- Ties the top of the nose arm's cast root to the front deck of a hexacopter, on both sides of the root.
- Datum: deck's top face on the machine's centre line, at the rear pair of root screws; x forward, y to the right.
- The root stands up through a gap in the deck and reaches 34 mm to the left and 31 mm to the right. Its top leans 8 degrees, rising to the right, and is 19.8 mm above the deck at y -3.2.
- Four M5 threads in the root, square to its top: at x 0 and 28, and 26 mm to either side of its middle.
- Four M5 screws come up through the deck at x -8 and +5, y ±45, and reach 10 mm above it. They need threads.
- Load: 150 N upward at the rotor, 474 mm ahead of the middle of the root's screws: 71 N m, shared with the seat below.
- Yearly need: 3,000.

The root is taller than the deck and leans, so the part has to straddle it and come down on both sides. Its section is the same all along, so I saw it from a 6061-T6 extrusion, 50 mm long, and drill and tap it in a jig.

A 4 mm plate lies on the root with the same 8 degree lean. Its four 5.5 mm holes are square to that face. The 3 mm side walls stand 71 mm apart inside, which clears the root by at least 1.5 mm a side, and end in feet that turn outward to 50 mm from the centre line.

The feet are 8 mm thick, as the screws from below need their thread there: 1.6 diameters. With screws from below there are no heads to reach beside the walls. The 50 mm length covers both rows of root screws, so the bridge holds the root against pitching as well as lifting.

The part in build123d (millimetres):

```python
"""Nose bridge. Lies on the rolled nose root and stands on the deck on both sides of it, so that deck and seat take the arm's bending between them.

Drawn in the machine's coordinates: the nose points to -x, y to the right, and the brief's datum lies at (-254, 0, 531)."""

import math
from build123d import *

LOW, MID, HIGH = 505, 528, 551
LONG_ARM, SHORT_ARM = 606, 425  # fold to rotor axis
ARMS = {  # fold station x, y, z; heading; length; side it folds to; spin (1: anticlockwise from above)
    "nose": (-317, 0, MID, 180, SHORT_ARM, 1, 1),
    "front left": (-210, -186, LOW, 251, LONG_ARM, 1, -1),
    "rear left": (191, -188, HIGH, 292, LONG_ARM, -1, 1),
    "tail": (287, 0, MID, 0, SHORT_ARM, -1, -1),
    "rear right": (191, 188, HIGH, 68, LONG_ARM, 1, 1),
    "front right": (-210, 186, LOW, 109, LONG_ARM, -1, -1),
}
SHORT_PAIR, ROLL = ("nose", "tail"), -8  # their roots are rolled, so that the nose folds under the long arms and the tail over them
CLEAR = {3: 3.4, 4: 4.5, 5: 5.5}  # clearance holes for M3 to M5
ROOT_HALF = 23
ROOT_ROWS = (-35, -63)
ROOT_SCREWS = [(u, v) for u in ROOT_ROWS for v in (-26, 26)]
DECK_T = 3
FRONT_RIM = LOW + ROOT_HALF
BRIDGE_FOOT = 4
BRIDGE_WALL = 3
PIER_SCREWS = [(x, y) for x in (-259, -246) for y in (-45, 45)]
SADDLE_X, SADDLE_WEB, SADDLE_FOOT = (-288, -238), 35.5, (50, 8)  # the nose bridge


def tan(degrees):
    return math.tan(math.radians(degrees))


def pin(at, root, tip, d, draft=0):
    """An upright boss or hole, d across at its tip and wider toward its root."""
    plane, high = Plane((*at, root), z_dir=(0, 0, tip - root)), abs(tip - root)
    return Solid.make_cone(d / 2 + high * tan(draft), d / 2, high, plane) if draft else Solid.make_cylinder(d / 2, high, plane)


def cut(*solids):
    add(list(solids), mode=Mode.SUBTRACT)


def station(arm):
    x, y, z, heading = ARMS[arm][:4]
    return Pos(x, y, z) * Rot(0, 0, heading)


def root_place(arm):
    return station(arm) * Rot(ROLL * (arm in SHORT_PAIR), 0, 0)


def over_nose_root(y, up):
    """The y and z of a point over the nose root's top."""
    plane = Plane(root_place("nose") * Pos(0, 0, ROOT_HALF + up))
    return y, plane.origin.Z - (y - plane.origin.Y) * plane.z_dir.Y / plane.z_dir.Z


def saddle_side(way):
    """Half of the nose bridge's section, from its top down the outside, round the foot and up the inside."""
    (toe, high), outer, inner, deck = SADDLE_FOOT, way * (SADDLE_WEB + BRIDGE_WALL), way * SADDLE_WEB, FRONT_RIM + DECK_T
    return [over_nose_root(outer, BRIDGE_FOOT), (outer, deck + high), (way * toe, deck + high), (way * toe, deck), (inner, deck),
            over_nose_root(inner, 0)]


def saddle_section():
    return saddle_side(-1) + saddle_side(1)[::-1]


with BuildPart() as p:
    with BuildSketch(Plane.YZ.offset(SADDLE_X[0])):
        Polygon(*saddle_section(), align=None)
    extrude(amount=SADDLE_X[1] - SADDLE_X[0])
    cut(*(root_place("nose") * pin(at, ROOT_HALF - 1, ROOT_HALF + BRIDGE_FOOT + 1, CLEAR[5]) for at in ROOT_SCREWS),
        *(pin(at, FRONT_RIM + DECK_T, FRONT_RIM + DECK_T + SADDLE_FOOT[1], 5) for at in PIER_SCREWS))

result = p.part
```
